Design the visible right leg and foot of a walking toy, which swings on a fixed 2.4 mm hip stud 48 mm above the floor but never carries the toy. A 2.4 mm crank pin, 33.5 mm below the stud, circles at 2.5 mm radius and must swing the leg; a steel walking sheet swings with it, slides 2.5 mm up and down inside it, and stands on the floor, reaching 26.3 mm before and behind the stud and 21.5 mm out from the toy's middle plane. From that plane the sheet's upright ends at 13.7 mm, a ring on the crank pin at 14.6, the pin at 19.6 and the stud at 26.9; a 2.5 mm square winding shaft crosses 3.6 mm behind and 18.9 mm below the stud, and the body's opening, 10 mm below the stud, leaves 24.3 mm outward, 19.2 mm ahead and 20.9 mm behind. The motor stands inside the leg, 10.8 mm out from the middle plane, 12.8 mm ahead of the stud and 16.7 mm behind it. The left leg's sheet, alike but half a turn apart, reaches 19 mm past that plane under this leg, and swings the other way. Yearly need: 100,000.

Sheet, crank and shaft all come from the toy's middle, so the leg is a shell open on that side, moulded in ABS with 1.1 mm walls and drawn sideways off its core.

A 5 mm boss runs on the hip stud and starts 0.1 mm from the walking sheet. Lower down, two tines form an upright fork, 2.7 mm wide at its mouth. They are 6.5 mm tall, so the pin stays between them through its 5 mm of travel. They start at 15.3 mm, past the ring, and webs back them against the push.

The pin swings the leg asin(2.5/33.5) = 4.3 degrees each way, which moves it 1.4 mm at the winding shaft. An opening of 8.5 × 8.6 mm leaves about 1 mm more before and behind. The sole is open, so that the steel sheet can reach the floor and the left leg's sheet can rise into it, and its edge hangs about 8 mm up.

CAD program (build123d, mm):

```python
"""Right leg. x = 0 is the toy's middle plane, z = 0 the floor, and the toe points to -y; the hip stud lies at y = -7.6, z = 47.9.
It is drawn as a left leg, toward +x, and mirrored at the end."""

import functools
import math
from build123d import *

WALL = 1.1
RIB = 1  # at its tip
DRAFT, RIB_DRAFT, SHUT_DRAFT = 2, 0.6, 3
FRONT = -1
LEG_GAP, LEG_X, LEG_Y, LEG_TOP, LEG_EDGE = 1.8, 23.7, (-25.7, 12.2), 42, 3.5
FOOT_X, FOOT_EDGE, ANKLE_R = 31.5, 4, 1.5
FOOT = [(-45.8, 7.3, 7), (21.5, 6.8, 6.5), (21.5, 25.5, 5.5), (-24, 27.4, 40), (-45.8, 24.6, 7)]  # y, z, corner radius
NOTCH_Z, NOTCH_R = 39, 4.3
SOLE_HOLE = (22, -41.5, 19.4)  # depth from the leg's inner rim, from y to y
HIP_LUG_R, HIP_BOSS_D, FORK_X, FORK_H, FORK_WEB = 4.2, 5, 15.3, 6.5, 5
KEY_SLOT, KEY_SLOT_RISE = (8.5, 8.6), 1.5
MODULE = 0.5
MAIN_TEETH = 50
PINION_TEETH = 10
END_PLAY = 0.2


def reach(start, distance, angle):
    return start[0] + distance * math.cos(math.radians(angle)), start[1] + distance * math.sin(math.radians(angle))


ARBOR = (-4, 29)
CRANK_ANGLE = 256
CRANK = reach(ARBOR, MODULE * (MAIN_TEETH + PINION_TEETH) / 2, CRANK_ANGLE)
HIP_HEIGHT = 33.5
HIP = reach(CRANK, HIP_HEIGHT, 90)
SIDE_X = 9.5
SIDE_T = 0.6
CRANK_T = 2.5
PIN_D = 2.4
PIN_PLAY = 0.2
PADDLE_PLAY = 0.1
CRANK_X = SIDE_X + SIDE_T + END_PLAY
PADDLE_X = CRANK_X + CRANK_T + PADDLE_PLAY
PADDLE_T = 0.8


def rounded(corners, grow=0):
    """A polygon of (u, v, corner radius), grown all round."""
    with BuildSketch() as outline:
        turn = sum(a[0] * b[1] - a[1] * b[0] for a, b in zip(corners, [*corners[1:], corners[0]]))
        Polygon(*(c[:2] for c in (corners if turn > 0 else corners[::-1])), align=None)
        for u, v, radius in corners:
            if radius:
                fillet(outline.vertices().sort_by_distance((u, v, 0))[0], radius)
        if grow:
            offset(amount=grow, kind=Kind.INTERSECTION)
    return outline.sketch


def deep(side, y=0):
    """The plane (x, z) at y, looking forward (side -1) or backward (side 1). Sketches on it are symmetric in x."""
    return Plane((0, y, 0), x_dir=(-side, 0, 0), z_dir=(0, side, 0))


def leg_body(inset):
    rim = Plane.YZ.offset(LEG_GAP / 2)
    with BuildPart() as foot:
        with BuildSketch(rim):
            add(rounded(FOOT, -inset))
        extrude(amount=FOOT_X - inset - LEG_GAP / 2, taper=SHUT_DRAFT)
        fillet(foot.edges().group_by(Axis.X)[-1], FOOT_EDGE - inset)
    with BuildPart() as leg:
        with BuildSketch(rim):
            with Locations((sum(LEG_Y) / 2, 16)):
                Rectangle(LEG_Y[1] - LEG_Y[0] - 2 * inset, 45, align=(Align.CENTER, Align.MIN))
        extrude(amount=LEG_X - inset - LEG_GAP / 2, taper=1)
        fillet(leg.edges().group_by(Axis.X)[-1].sort_by(Axis.Y)[::3], LEG_EDGE - inset)
        if not inset:
            with BuildSketch(rim):
                add(rounded([(LEG_Y[0] - 3, 0, 0), (LEG_Y[1] + 3, 0, 0), (LEG_Y[1] + 3, LEG_TOP + 1, 0), (HIP[0] + 9, LEG_TOP + 1, 2),
                             (HIP[0], HIP[1] + 2 * HIP_LUG_R + 2, HIP_LUG_R + 1), (HIP[0] - 9, LEG_TOP + 1, 2), (LEG_Y[0] - 3, LEG_TOP + 1, 0)]))
            extrude(amount=FOOT_X, taper=SHUT_DRAFT, mode=Mode.INTERSECT)
        add(foot.part)
        fillet(leg.edges(Select.NEW), ANKLE_R + inset)
    return leg.part


@functools.cache
def leg_skin():
    return leg_body(0)


def leg_notch(length):
    """Through the front wall's top inner corner, from inside."""
    with BuildPart() as notch:
        with BuildSketch(deep(FRONT, LEG_Y[0] + 3)):
            with Locations((0, NOTCH_Z + 5)):
                SlotOverall(2 * NOTCH_R + 10, 2 * NOTCH_R, rotation=90)
        extrude(amount=length)
    return notch.part


@functools.cache
def leg_hollow(keyed):
    rim = Plane.YZ.offset(LEG_GAP / 2)
    with BuildPart() as hollow:
        add(leg_body(WALL))
        # the sole is open for the walking sheets of both legs
        with BuildSketch(rim):
            with Locations((sum(SOLE_HOLE[1:]) / 2, FOOT[0][1])):
                Rectangle(SOLE_HOLE[2] - SOLE_HOLE[1], 10)
        extrude(amount=SOLE_HOLE[0], taper=1)
        add(leg_notch(4))
        # fork for the crank pin, each tine backed by a web
        with BuildSketch(Plane.YZ.offset(FORK_X)):
            with Locations(CRANK):
                with GridLocations(PIN_D + PIN_PLAY + 0.1 + RIB, 0, 2, 1):
                    Rectangle(RIB, FORK_H)
                with GridLocations(PIN_D + PIN_PLAY + 0.1 + RIB + FORK_WEB, 0, 2, 1):
                    Rectangle(FORK_WEB, RIB)
        extrude(amount=FOOT_X - FORK_X, taper=-RIB_DRAFT, mode=Mode.SUBTRACT)
        # boss for the hip stud
        with BuildSketch(Plane.YZ.offset(PADDLE_X + PADDLE_T + PADDLE_PLAY)):
            with Locations(HIP):
                Circle(HIP_BOSS_D / 2)
        extrude(amount=LEG_X, taper=-RIB_DRAFT, mode=Mode.SUBTRACT)
        with BuildSketch(Plane.YZ.offset(LEG_X + 1)):
            with Locations(HIP):
                Circle((PIN_D + PIN_PLAY) / 2)
        extrude(amount=-LEG_X, taper=-RIB_DRAFT)
        if keyed:
            with BuildSketch(Plane.YZ.offset(LEG_X - 3)):
                with Locations(reach(ARBOR, KEY_SLOT_RISE, 90)):
                    RectangleRounded(*KEY_SLOT, 1.5)
            extrude(amount=3.5, taper=DRAFT)
    return hollow.part


def leg(keyed):
    with BuildPart() as part:
        add(leg_skin())
        add(leg_hollow(keyed), mode=Mode.SUBTRACT)
    return part.part


result = mirror(leg(True), Plane.YZ)
```
